- Closes the back and rear sides of a robot's tower; must draw off rearward without unplugging anything.
- Datum: centreline, seam with the front shell, lower edge. Height 961 mm; back face 205 mm behind the seam.
- Half width at the seam: 208 mm at the foot, 181 at the top; sides close in by 3 degrees toward the back.
- Screws, M4: 11 mm behind the seam, at heights 67, 487 and 907 on the left, and every 140 mm from 67 to 907 on the right; also at ±128 on the back, at 142, 442 and 742.
- Operators at the back: two 40 mm mushrooms (±80, 892); three of up to 33 mm (0 and ±50, 72).
- Fans, 80 mm (±55, 817); speaker (0, 892). Air must also enter low down.
- Right side: a trough ends just inside, 114 to 123 mm wide, centred 102 mm behind the seam, open from 37 to 937.
- Push 75 N; UL 94 V-0; 120 a year.

All three walls are flat, so this shell needs no mould. It is routed from 3 mm V-0 ABS sheet with every opening in place, then bent hot over a form to two R35 corners. A laser would melt the edges and free hydrogen cyanide from the ABS.

Holes of 44 mm pass the mushrooms with 2 mm all round, and 36 mm holes pass the other operators, so the shell draws straight off. Slots 6 mm wide let air through and keep fingers out: six over each fan, four over the speaker, and twelve low on the back as the intake.

The opening on the right is 110 mm wide, narrower than the trough, so its edges hide the trough's. That leaves a strip only 47 mm wide beside the seam, which is why seven screws hold it.

The screw holes are 5 mm for M4. Over 15 °C the 840 mm between the outer screws grows by 840 x 0.00008 x 15 = 1 mm, half of it at each end, which the holes allow.

The model, in CadQuery:

```python
"""Rear shell."""

import math
import cadquery as cq

WIDTH = 551
WALL = 3  # formed covers
DRAFT = 3
HALF_GAP = 0.5  # from a seam to the edge of a cover
FOOT_Z, TOP_Z = 258, 1219
SEAM_Y = 20
REAR_Y = 225
FOOT_HALF, TOP_HALF = 208, 181  # at the seam
REAR_R = 35
SLOT_Y = 122
SLOT_Z0 = 295
SLOT_Z1 = 1195
SLOT_Z = (SLOT_Z0 + SLOT_Z1) / 2
RECESS_MOUTH = 110
REAR_BOSS_Z = (400, 700, 1000)
STRIP_SCREW_Z = range(325, 1200, 140)  # they hold the narrow strip between the seam and the opening on the right
SIDE_SCREW_Z, SIDE_SCREW_OFF, SHELL_HOLE = STRIP_SCREW_Z[::3], 11, 5  # from the seam; the holes let the plastic grow
STOP_X = 80
STOP_Z = 1150
SWITCH_Z = 330
SERVICE_X = 50
FAN_X = 55
FAN_Z = 1075
INTAKE_Z = 450
KNOB_HOLE, MUSHROOM_HOLE = 36, 44  # the rear shell draws off over the operators
VENT_W, VENT_PITCH = 6, 11
FRAME_X = 128
BOTH = (-1, 1)


def slope(degrees):
    return math.tan(math.radians(degrees))


def tower_half(z):
    return FOOT_HALF + (TOP_HALF - FOOT_HALF) * (z - FOOT_Z) / (TOP_Z - FOOT_Z)


REAR_SCREWS = [(s * FRAME_X, z) for s in BOTH for z in REAR_BOSS_Z]
STOP_BUTTONS = [(s * STOP_X, STOP_Z) for s in BOTH]
SWITCHES = [(x, SWITCH_Z) for x in (0, -SERVICE_X, SERVICE_X)]


def side_wall(s, wall=0):
    """The plane of the rear shell's left or right side."""
    outward = cq.Vector(s, slope(DRAFT), (FOOT_HALF - TOP_HALF) / (TOP_Z - FOOT_Z))
    return cq.Plane((s * (FOOT_HALF - wall), 0, 0), cq.Vector(0, 0, 1).cross(outward), outward)


def rear_body(wall=0, past=0):
    depth, height = REAR_Y - SEAM_Y - wall, TOP_Z - FOOT_Z
    front = HALF_GAP - past
    body = (
        cq.Workplane("XY")
        .box(WIDTH, depth - front, height + 2 * past, centered=(True, False, False))
        .translate((0, front, -past))
    )
    for s in BOTH:
        body = body.cut(cq.Workplane(side_wall(s, wall)).rect(3000, 3000).extrude(WIDTH / 2))
    return body.faces(">Y").edges("not |X").fillet(REAR_R - wall)


def rear_vents():
    """Slots over the fans and the speaker, and the air intake: x, z and length of each."""
    rows = [(s * FAN_X, FAN_Z, 62, 6) for s in BOTH] + [(0, STOP_Z, 44, 4)] + [(s * FAN_X, INTAKE_Z, 62, 6) for s in BOTH]
    return [(x, z + (k - (count - 1) / 2) * VENT_PITCH, length) for x, z, length, count in rows for k in range(count)]


def make_rear_shell():
    shell = rear_body().cut(rear_body(WALL, 1))

    mouth = cq.Sketch().rect(RECESS_MOUTH, SLOT_Z1 - SLOT_Z0).vertices().fillet(20)
    shell = shell.cut(
        cq.Workplane(side_wall(-1))
        .center(SEAM_Y - SLOT_Y, SLOT_Z - FOOT_Z)
        .placeSketch(mouth)
        .extrude(2 * WALL, both=True)
    )

    rear = cq.Workplane("XZ", origin=(0, 0, -FOOT_Z))
    for x, z, length in rear_vents():
        rear = rear.pushPoints([(x, z)]).slot2D(length, VENT_W)
    for places, d in ((SWITCHES, KNOB_HOLE), (STOP_BUTTONS, MUSHROOM_HOLE), (REAR_SCREWS, SHELL_HOLE)):
        rear = rear.pushPoints(places).circle(d / 2)
    shell = shell.cut(rear.extrude(-REAR_Y))

    for s, row in zip(BOTH, (STRIP_SCREW_Z, SIDE_SCREW_Z)):
        side = side_wall(s)
        places = [
            side.toLocalCoords(
                cq.Vector(s * (tower_half(z) - SIDE_SCREW_OFF * slope(DRAFT)), SIDE_SCREW_OFF, z - FOOT_Z)
            )
            for z in row
        ]
        shell = shell.cut(
            cq.Workplane(side).pushPoints(places).circle(SHELL_HOLE / 2).extrude(WALL + 2, both=True)
        )
    return shell


result = make_rear_shell()
```
